- Covers the left flank of a drone's fuselage between nose and rotor arm, and sheds rain. It carries no flight load.
- Datum: x out from the centre plane, y rearward, z above ground. The neighbours' outer face is at x = 80.
- Front: the nose shell ends at y = −150.
- Rear: the next panel starts at y = 20.3. Its 1 mm tongue reaches to y = 17, behind x = 78.3.
- Top: the roof shell's edge runs from z = 214.3 at the front to 222 at the rear. Its inner face is at x = 78.6. An 8 mm screw boss on it, at y = 12, z = 227, reaches in to x = 76.
- Below: the belly tray's side is at x = 74.6.
- Frame: two spacers with outer faces at x = 76 and M3 threads at y = −134 and 12, z = 199.
- A leg bracket passes through to the frame at y = −182 to −142, z = 187 to 205. The frame's leg post behind it spans the same y, stands up to z = 238 and has its outer face at x = 78.
- It must come off with the rotor arm in place; the arm's tube leaves the hull at y = 58.5 and runs outward and forward. Its underside is at z = 248 there, and rises outward.
- 30 a year, with little money for tools.

Thirty covers a year don't pay for a mould, so this one is sintered in PA12 and painted. The wall is 1.4 thick.

It ends at y = 20, well ahead of the rotor tube. Once the roof shell and the leg bracket are off, it lifts away sideways, under the tube. A notch in the front edge clears the leg bracket by 0.3. The lower edge turns in at 45° toward the belly tray.

Rain runs down from the roof, so most of the top seam is lapped and not just butted. A tongue 1 thick stands 3 above the seam line, 0.3 behind the roof shell's wall. It starts at y = −141, 1 behind the leg post, and stops at y = 7, 1 ahead of the roof shell's boss. The rear panel's own tongue takes over at y = 17. The 10 between the two tongues and the first 8.7 at the front are only butted, with a gap of 0.3, and a little rain can get in there. So the part as drawn doesn't shed all the rain: both gaps must be covered outside with weatherproof tape, and taped anew each time the roof shell has been off.

Two 8 mm bosses reach in to the spacers at x = 76. The screws then pull against solid nylon on metal and don't bend the thin wall.

The part in build123d (millimetres):

```python
"""Left shell."""

import math
from functools import cache
from build123d import *

CLEAR = {2: 2.4, 2.5: 2.9, 3: 3.4, 4: 4.5}
DECK_Z = 186
SPACER_X, SPACER_BAR, SPACER_YS = 71, (10, 6), (-134, 12, 96, 167)  # the first two carry this shell
POST_X = 74
POST_W = 40
LOW_SCREW_Z = 199
HALF_W, WALL, SEAM = 80, 1.4, 0.3
NOSE_Y, HULL_END, TAIL_END = -282, 112, 216
CROWN = [(114, 283, 295, 56), (88, 297, 312, 56), (38, 302, 321, 54), (-10, 302, 323, 53), (-60, 301, 323, 52),
         (-110, 298, 321, 51), (-160, 293, 317, 50), (-215, 278, 308, 46), (-255, 258, 295, 43), (-284, 244, 274, 40)]
CAMBER = 3
PLAN = [(HALF_W, HULL_END), (HALF_W, -182), (75, -218), (64, -263), (40, NOSE_Y), (0, NOSE_Y)]
CHIN_SIDE = [(64, -263, 225), (75, -218, 175), (48, -276, 222)]
CHIN = [(0, NOSE_Y, 227), (10, NOSE_Y, 227), (0, -232, 162)]
BROW = [(0, NOSE_Y, 270), (10, NOSE_Y, 270), (0, -276, 280)]
SILL = [(HALF_W, HULL_END, 190), (HALF_W, -205, 177), (75, HULL_END, 185)]
KEEL = [(0, HULL_END, 185), (10, HULL_END, 185), (0, -205, 172)]
PANEL_Y, NOSE_SEAM_Y = 20, -150
ROOF_LINE = [(HULL_END + 9, 257), (95, 257), (95, 272, 12), (82, 285, 12), (32, 285, 12), (PANEL_Y, 272, 12), (PANEL_Y, 222),
             (-200, 212, 5), (-290, 340), (HULL_END + 9, 340)]
LAP, LAP_T, LAP_ROOT = 3, 1, 2.5
TAIL_BOTTOM = 178
TAIL_TOP = 283
TAIL_BEVEL = 8
BELLY_HALF = 74.6
FRONT_LEG_Y, REAR_LEG_Y = LEG_YS = (-162, 142)
BRACKET_HALF = 20
BRACKET_PAD = (DECK_Z + 1, 205)
X = Vector(1, 0, 0)
Y = Vector(0, 1, 0)
SIDES = (1, -1)
CUT, COMMON = Mode.SUBTRACT, Mode.INTERSECT


def mirrored(half):
    """A whole outline from its half at +x."""
    return [*half, *((-p[0], *p[1:]) for p in half[::-1] if p[0])]


def face_of(points, r=0):
    """A polygon; r, or a point's third number, rounds its corners."""
    turn = sum(a[0] * b[1] - a[1] * b[0] for a, b in zip(points, [*points[1:], points[0]]))
    face = Face(Wire.make_polygon([p[:2] for p in (points if turn > 0 else points[::-1])]))
    for p in points:
        if radius := p[2] if len(p) > 2 else r:
            face = face.fillet_2d(radius, [min(face.vertices(), key=lambda v: math.dist((v.X, v.Y), p[:2]))])
    return face


def outline(points, r=0, mode=Mode.ADD):
    add(face_of(points, r), mode=mode)


def boss(at, way, d, length, mode=Mode.ADD):
    add(Solid.make_cylinder(d / 2, length, Plane(at, z_dir=way)), mode=mode)


def bore(at, way, d, depth):
    boss(at, way, d, depth, CUT)


def block(x0, x1, y0, y1, z0, z1, mode=Mode.ADD):
    low = (min(x0, x1), min(y0, y1), min(z0, z1))
    add(Solid.make_box(abs(x1 - x0), abs(y1 - y0), abs(z1 - z0), Plane(low)), mode=mode)


SPACER_FACE = SPACER_X + SPACER_BAR[0] / 2


def facet(points, inset):
    """The plane of a facet, looking out of the hull, moved in by inset."""
    a, b, c = map(Vector, points)
    out = (b - a).cross(c - a).normalized()
    out *= math.copysign(1, out.dot(a - Vector(0, -80, 240)))
    return Plane(a - out * inset, z_dir=out)


@cache
def hull(inset=0.0):
    """The fuselage from nose to tail cowl: a lofted roof over flat facets."""
    sections = []
    for k, (y, crease, roof, half) in enumerate(CROWN):
        before, after = CROWN[max(k - 1, 0)], CROWN[min(k + 1, len(CROWN) - 1)]
        along, across = (after[2] - before[2]) / (after[0] - before[0]), (roof - CAMBER - crease) / (HALF_W - half)
        top, edge = roof - inset * math.hypot(1, along), roof - CAMBER - inset * math.hypot(1, along, across / 2)
        wide, eave = HALF_W + 6, crease - 6 * across - inset * math.hypot(1, along, across)
        corners = [(-half, y, edge), (-wide, y, eave), (-wide, y, 150), (wide, y, 150), (wide, y, eave), (half, y, edge)]
        sections.append(Wire([*(Edge.make_line(a, b) for a, b in zip(corners, corners[1:])), Edge.make_three_point_arc(corners[-1], (0, y, top), corners[0])]))
    body = Solid.make_loft(sections)
    walls = [[(*a, 0), (*b, 0), (*a, 10)] for a, b in zip(PLAN, PLAN[1:])]
    paired = [[(side * x, y, z) for x, y, z in points] for points in (*walls[:-1], CHIN_SIDE, SILL) for side in SIDES]
    for points in (*paired, walls[-1], BROW, CHIN, KEEL, [(0, HULL_END, 0), (10, HULL_END, 0), (0, HULL_END, 10)]):
        body = body.split(facet(points, inset), Keep.BOTTOM)
    return body


def across(points, gap=0.0, half=130):
    """A side view's outline drawn right through the aircraft, grown by gap."""
    face = face_of(points)
    if gap:
        face = Face(face.outer_wire().offset_2d(gap, kind=Kind.INTERSECTION))
    return Solid.extrude(Plane.YZ.offset(-half) * face, X * 2 * half)


def lengthwise(points, y0, y1):
    return Solid.extrude(Plane.XZ.offset(-y0) * face_of(points), Y * (y1 - y0))


def tail_section(inset):
    lean = inset * 0.42
    return mirrored([(HALF_W - 6 - lean, TAIL_BOTTOM + inset), (HALF_W - inset, TAIL_BOTTOM + 5 + lean),
                     (HALF_W - inset, TAIL_TOP - TAIL_BEVEL - lean), (HALF_W - TAIL_BEVEL - lean, TAIL_TOP - inset)])


@cache
def skin():
    """The hull's wall, open to the belly tray and to the tail."""
    with BuildPart() as wall:
        add(hull())
        add(hull(WALL), mode=CUT)
        with BuildSketch(Plane.XY.offset(160)):
            outline(mirrored([(BELLY_HALF + 0.6, HULL_END + 5), (BELLY_HALF + 0.6, -180), (69.6, -214), (54, -226)]))
        extrude(amount=30, mode=CUT)
        add(lengthwise(tail_section(WALL), HULL_END - 4, HULL_END + 4), mode=CUT)
    return wall.part


def shell_boss(side, y, z, reach, d=3):
    """A screw's boss from the side wall in to the frame."""
    boss((side * (HALF_W - 1), y, z), X * -side, 8, HALF_W - 1 - reach)
    bore((side * (HALF_W + 1), y, z), X * -side, CLEAR[d], 12)


def bracket_window(side, y):
    block(side * (POST_X + 3), side * (HALF_W + 1), y - BRACKET_HALF - SEAM, y + BRACKET_HALF + SEAM, BRACKET_PAD[0] - SEAM, BRACKET_PAD[1] + SEAM, CUT)


def tongue(side, strip, panel):
    """A strip that lies behind the side wall, and is fast to it within a panel."""
    inside = HALF_W - WALL - SEAM
    slab = lambda x0, x1: lengthwise([(side * x, z) for x, z in ((x0, 150), (x1, 150), (x1, 340), (x0, 340))], NOSE_Y, TAIL_END)
    add(strip & slab(inside - LAP_T, inside))
    add(strip & panel & slab(inside - LAP_T, HALF_W - 1))


def side_panel(side, y0, y1):
    """The room that a panel takes under the roof, between two upright seams."""
    return lengthwise([(side * x, z) for x, z in ((60, 150), (130, 150), (130, 300), (60, 300))], y0, y1) - across(ROOF_LINE, SEAM)


def under_roof(y0, y1):
    return (across(ROOF_LINE, LAP_ROOT) - across(ROOF_LINE, -LAP)) & across([(y0, 150), (y1, 150), (y1, 300), (y0, 300)])


side = 1

panel = side_panel(side, NOSE_SEAM_Y + SEAM, PANEL_Y)
with BuildPart() as shell:
    add(skin())
    add(panel, mode=COMMON)
    tongue(side, under_roof(FRONT_LEG_Y + POST_W / 2 + 1, SPACER_YS[1] - 5), panel)
    for y in SPACER_YS[:2]:
        shell_boss(side, y, LOW_SCREW_Z, SPACER_FACE)
    bracket_window(side, FRONT_LEG_Y)

result = shell.part
```
